An encoder's glass disc needs a carrier on its shaft. The disc is 44 mm across and 1.1 mm thick, with a 14.1 mm bore. It is centred on the turning spindle before its glue sets, so it needs a little play.

Distances run along the axis from the rear face of the bearing's inner ring, away from the motor. A selected shim, nominally 0.3 mm, lies on that ring, whose face is 11.5 mm across. The disc's near face belongs at 6.8. The stainless shaft is 8 k5 up to 6.2 and M6 beyond. An M6 locknut, 10 mm across flats, has its seat at 8.2 and clamps everything to the bearing with up to 1 kN. A fixed plate with a 15 mm hole reaches out to 2.5. The sensor begins 15 mm from the axis. 3,000 r/min, up to 80 °C, 3,000 a year.

The carrier has to pass the nut's force to the bearing and give the disc a square seat.

A neck 11 mm across goes through the fixed plate with 2 mm to spare and stays on the inner ring's face. It starts at 0.3, behind the shim. Its 8.03 mm bore slides on the shaft and leaves a thin film for retaining compound.

The bore ends in a floor 1.5 mm thick with a 6.2 mm hole, so the whole nut face is supported. Shear in the floor is 1,000 / (π × 8.03 × 1.5) = 26 MPa.

The disc sits on a flange 22 mm across and 2 mm thick: a glue ring 4 mm wide, still 4 mm clear of the sensor. A 14 mm pilot leaves the disc 0.05 mm a side for centring.

All surfaces are round, so it is turned in two chuckings. Stainless 303 expands with the shaft and needs no plating.

CAD program (CadQuery, mm):

```python
"""Disc boss. z runs toward the motor, and the rear face of the bearing's inner ring lies at z = -9.2."""

import cadquery as cq

LEAD = 0.3
BODY_FLANGE = 9
FIXED_BEARING = (8, 19, 6, 11.5)
NIP = 0.2  # the bearing, 6 -0.12 wide, stands this proud of its seat, so the fixed plate always clamps its outer ring
FIXED_Z = -BODY_FLANGE - NIP
DISC_Z = -BODY_FLANGE - 7
BOSS_NECK, BOSS_FLANGE, BOSS_PILOT, BOSS_END = 11, 22, 14, DISC_Z - 1.4
BOSS_HOLE, BOSS_FLOOR = 6.2, 1.5  # the bore ends in a floor, which seats the whole face of the nut
GAP_SHIM = 0.3  # behind the inner ring; it is picked to set the gap between the disc and the sensor's fixed scale within 0.02


def boss_profile():
    """Radius and z of the disc's side and of the bearing's side."""
    bore, hole, neck = FIXED_BEARING[0] / 2 + 0.015, BOSS_HOLE / 2, FIXED_Z - GAP_SHIM
    disc_side = [(hole, BOSS_END), (BOSS_PILOT / 2 - LEAD, BOSS_END), (BOSS_PILOT / 2, BOSS_END + LEAD), (BOSS_PILOT / 2, DISC_Z), (BOSS_FLANGE / 2, DISC_Z)]
    bearing_side = [(hole, BOSS_END + BOSS_FLOOR), (bore, BOSS_END + BOSS_FLOOR), (bore, neck - LEAD), (bore + LEAD, neck), (BOSS_NECK / 2, neck), (BOSS_NECK / 2, DISC_Z + 2), (BOSS_FLANGE / 2, DISC_Z + 2)]
    return disc_side, bearing_side


disc_side, bearing_side = boss_profile()
boss = (
    cq.Workplane("XZ")
    .polyline([*disc_side, *reversed(bearing_side)])
    .close()
    .revolve(360, (0, 0), (0, 1))
)

result = boss
```
